- A robot knight's face mask for a child of about 1 m, sold with a ride-on toy.
- Datum: 1 mm behind the middle of the mask's open back.
- Head: 138 mm wide, 176 mm deep and 180 mm high, centred 10 mm behind the datum, with the eyes level with it.
- Strap: woven elastic, 14 x 1.2 mm, sewn into a loop on each side. Toy testing pulls it with 90 N.
- A clear panel, 1.6 mm thick, is glued behind the eye opening.
- A 3 mm thick crest has a tenon 12 mm high, which enters the forehead on the centre line, 45 to 57 mm up.
- The child must see and breathe freely, and it will be dropped and sat on.
- 20,000 a year.

Most of the mask is half an egg, 148 mm wide outside, with a 2 mm ABS wall, which is stiff enough to keep its shape and takes glue for panel and crest. It clears the head by about 3 mm at the sides and 18 mm in front. The gap round the back, with the hollows of brows, mouth guard and ears, is about 4,600 mm² for breathing, which still has to be tested on children.

The egg's centre lies 10 mm behind the open back. The rim therefore still narrows toward the front, by more than 3°, and the shell leaves its mould without slides. Brows, mouth guard and ears are hollow blocks drawn the same way.

The eye opening is 108 mm wide and 36 mm high in the middle. A 3.1 x 12.1 mm slot takes the crest.

Each ear has a slot 2.2 mm wide and a bar of 2.8 x 7 mm for the strap. At 90 N straight back the bar sees 90 x 14.8 / 4 / 23 = 14 MPa. Pulled sideways it bends over its 2.8 mm and sees 90 x 14.8 / 4 / 9.1 = 37 MPa, close to the 40 MPa or so at which ABS yields; but the strap spreads the pull over nearly the whole bar, which about halves both.

CAD program (build123d, mm):

```python
"""Mask."""

import math
from functools import cache
from itertools import combinations
from build123d import *

SIDES = {"left": 1, "right": -1}
FORWARD = (0, -1, 0)
LEFT = (1, 0, 0)
DRAFT = 1  # degrees on walls
CORE_DRAFT = 0.6  # degrees on the strap's slots
MASK_WALL, SKULL, BROWS = 2, (74, 98, 97), (71, 106, 121)
BROW = [(27, 28), (66, 22), (66, 66), (48, 106), (29, 112)]
VISOR = [(0, -14), (20, -22), (50, -10), (53, 23), (0, 21)]
MASK_BLOCKS = [
    [(16, -108, -24), (19, -110, -42), (42, -84, -16), (52, -66, -42), (20, -96, -82), (10, -84, -104), (34, -56, -92), (16, -96, -20)],  # mouth guard
    [(5, -113, -50), (5, -103, -82), (8, -100, -46), (8, -90, -88)],
    [(21, -103, 26), (21, -98, 58), (19, -76, 84), (17, -44, 99), (24, -90, 25)],  # forehead
    [(9, -107, 24), (9, -106, 38), (12, -96, 23)],
]
EAR = [(66, -46, 26), (80, -30, 18), (82, -28, -16), (76, -22, -44), (62, -38, -48), (50, -30, 0)]
TEMPLE_RIBS = [(32, 67), (42, 65), (52, 63)]  # height and half width
EGG_BEHIND, CREST_T, CREST_TENON = 9, 3, (45, 57)
STRAP = (14, 1.2)
STRAP_EYE = (82.6, 84.8, 87.6, -8)  # on each ear: the slot's two sides, the bar's outside and its front


def dot(a, b):
    return a[0] * b[0] + a[1] * b[1] + a[2] * b[2]


def cross(a, b):
    return (a[1] * b[2] - a[2] * b[1], a[2] * b[0] - a[0] * b[2], a[0] * b[1] - a[1] * b[0])


def step(a, b, k=1.0):
    return (a[0] + k * b[0], a[1] + k * b[1], a[2] + k * b[2])


def unit(a):
    return step((0, 0, 0), a, 1 / math.sqrt(dot(a, a)))


def both(corners):
    """The corners and their mirror images on the right side."""
    return [*corners, *((-c[0], *c[1:]) for c in corners if c[0])]


def flipped(corners):
    return [(-c[0], *c[1:]) for c in corners]


def whole(half):
    """A symmetric outline from its left half."""
    return [*half, *((-c[0], *c[1:]) for c in reversed(half) if c[0])]


@cache
def bounds(points):
    """The planes (normal, distance) that bound the points."""
    found = {}
    for a, b, c in combinations(points, 3):
        normal = cross(step(b, a, -1), step(c, a, -1))
        if dot(normal, normal) < 1e-6:
            continue
        normal = unit(normal)
        level, way = dot(normal, a), 0
        for p in points:
            off = dot(normal, p) - level
            if off * way > 1e-5:
                break
            if not way and abs(off) > 1e-5:
                way = -math.copysign(1, off)
        else:
            normal = step((0, 0, 0), normal, way)
            found[tuple(round(v, 4) + 0 for v in normal)] = (normal, level * way)
    return list(found.values())


def bounded(planes):
    """The convex solid behind all the planes."""
    faces = []
    for normal, level in planes:
        u = unit(cross(normal, (0.3, 0.5, 0.8)))
        rim = [step(step(step((0, 0, 0), normal, level), u, 4000 * i), cross(normal, u), 4000 * j) for i, j in ((1, 0), (0, 1), (-1, 0), (0, -1))]
        for other, limit in planes:
            off, kept = [dot(other, p) - limit for p in rim], []
            for p, q, a, b in zip(rim, rim[1:] + rim[:1], off, off[1:] + off[:1]):
                if a <= 1e-8:
                    kept.append(p)
                if min(a, b) < -1e-8 and max(a, b) > 1e-8:
                    kept.append(step(p, step(q, p, -1), a / (a - b)))
            rim = kept
        rim = [p for p, q in zip(rim, rim[1:] + rim[:1]) if math.dist(p, q) > 1e-5]
        if len(rim) > 2:
            faces.append(Face(Wire.make_polygon(rim)))
    return Solid(Shell(faces)).fix()


def block(corners, parting, wall=0.0, past=None, draft=DRAFT, pull=None):
    """A facetted block of armour through the corners, drawn down to the parting plane with draft.
    With a wall it is the room inside, which runs past the parting; a negative wall makes it larger."""
    up, origin = tuple(parting.z_dir), tuple(parting.origin)
    pull, floor = pull or up, dot(up, origin)
    feet = [step(c, pull, (floor - dot(up, c)) / dot(up, pull)) for c in corners]
    points = {tuple(round(v, 7) for v in p) for p in feet + [c for c in corners if dot(up, c) > floor]}
    planes, lean = [(step((0, 0, 0), up, -1), (float(bool(wall)) if past is None else past) - floor)], math.radians(draft)
    for normal, level in bounds(tuple(sorted(points))):
        if dot(normal, up) < -0.9999:
            continue
        if dot(normal, pull) < math.sin(lean):
            foot = max(feet, key=lambda p: dot(normal, p))
            normal = step(step((0, 0, 0), pull, math.sin(lean)), unit(step(normal, pull, -dot(normal, pull))), math.cos(lean))
            level = dot(normal, foot)
        planes.append((normal, level - wall))
    return bounded(planes)


def across(y, way):
    return Plane(origin=(0, y, 0), x_dir=LEFT, z_dir=way)


def box(x0, x1, y0, y1, z0, z1):
    return Solid.make_box(abs(x1 - x0), abs(y1 - y0), abs(z1 - z0), Plane(origin=(min(x0, x1), min(y0, y1), min(z0, z1))))


def prism(outline, axis, start, end):
    """An outline drawn along "x" (its points are y, z), "y" (x, z) or "z" (x, y)."""
    k = "xyz".index(axis)
    face = Face(Wire.make_polygon([(*p[:k], start, *p[k:]) for p in outline]))
    return Solid.extrude(face, [(end - start) * (i == k) for i in range(3)])


def window(outline, axis, start, end, draft=DRAFT):
    """The same, widening from start to end by the draft."""
    k, turn = "xyz".index(axis), math.copysign(1, sum(p[0] * q[1] - p[1] * q[0] for p, q in zip(outline, outline[1:] + outline[:1])))
    wide = inset(outline, -turn * abs(end - start) * math.tan(math.radians(draft)))
    near, far = ([(*p[:k], at, *p[k:]) for p in rim] for rim, at in ((outline, start), (wide, end)))
    sides = [[near[i - 1], near[i], far[i], far[i - 1]] for i in range(len(near))]
    return Solid(Shell([Face(Wire.make_polygon(corners)) for corners in (near, far, *sides)])).fix()


def oblong(u0, u1, v0, v1):
    return [(u0, v0), (u1, v0), (u1, v1), (u0, v1)]


def sunk(skin, pull, depth, *outlines):
    """What shallow panels and grooves take out of a skin."""
    lowered = skin.translate(Vector(pull) * -depth)
    return [s for o in outlines for s in (o - lowered).solids()]


def inset(outline, by):
    """An anticlockwise outline with each side moved inward; by is one distance, or one for each side."""
    by = by if isinstance(by, list) else [by] * len(outline)
    sides = [(Vector(q) - Vector(p)).normalized() for p, q in zip(outline, outline[1:] + outline[:1])]
    out = []
    for k, p in enumerate(outline):
        a, b = sides[k - 1], sides[k]
        turn = a.X * b.Y - a.Y * b.X
        shift = (b * by[k - 1] - a * by[k]) / turn if abs(turn) > 0.05 or by[k] == by[k - 1] and abs(turn) > 1e-6 else Vector(-b.Y, b.X) * by[k]
        out.append((p[0] + shift.X, p[1] + shift.Y))
    return out


MASK_BACK = across(0, FORWARD)


@cache
def egg(radii, wall=0.0):
    """An ellipsoid whose middle lies a little behind the mask's back, so that its rim has draft."""
    a, b, c = (r - wall for r in radii)
    return Solid.make_sphere(1).rotate(Axis.Z, 90).transform_geometry(Matrix([[a, 0, 0, 0], [0, b + EGG_BEHIND, 0, EGG_BEHIND], [0, 0, c, 0], [0, 0, 0, 1]]))


def mask_body(wall):
    brows = [egg(BROWS, wall) & block([(x, -125, z) for x, z in o], across(3, FORWARD), wall) for o in (BROW, flipped(BROW))]
    faces = [block(c, MASK_BACK, wall) for c in [*map(both, MASK_BLOCKS), EAR, flipped(EAR)]]
    return (egg(SKULL, wall) & box(-99, 99, -130, 2 + wall, -140, 140)).fuse(*brows, *faces)


def crest_tenon(play=0.0):
    return box(-CREST_T / 2 - play, CREST_T / 2 + play, -106, -94, CREST_TENON[0] - play, CREST_TENON[1] + play)


with BuildPart() as mask:
    add(mask_body(0))
    add([block([(s * x, y, z + h) for h in (0, 3) for x, y in ((reach, -34), (reach + 4.5, -22), (reach - 5, -34))], MASK_BACK) for z, reach in TEMPLE_RIBS for s in (1, -1)])
    add(sunk(block(both(MASK_BLOCKS[2]), MASK_BACK), FORWARD, 1, *(prism(oblong(x - 1.5, x + 1.5, 36, 84), "y", -110, -70) for x in (-12, 12))), mode=Mode.SUBTRACT)
    inner, outer, bar, front = STRAP_EYE
    for s in SIDES.values():
        add(block([(s * x, front, z) for x in (inner - 3, bar) for z in (-10, 10)], MASK_BACK))
        add(window(oblong(s * inner, s * outer, -STRAP[0] / 2 - 0.4, STRAP[0] / 2 + 0.4), "y", 0, front - 1, CORE_DRAFT), mode=Mode.SUBTRACT)
    add(mask_body(MASK_WALL), mode=Mode.SUBTRACT)
    add(box(-100, 100, -1, 20, -140, 150), mode=Mode.SUBTRACT)
    add([window(whole(VISOR), "y", -125, -50), crest_tenon(0.05)], mode=Mode.SUBTRACT)

result = mask.part
```
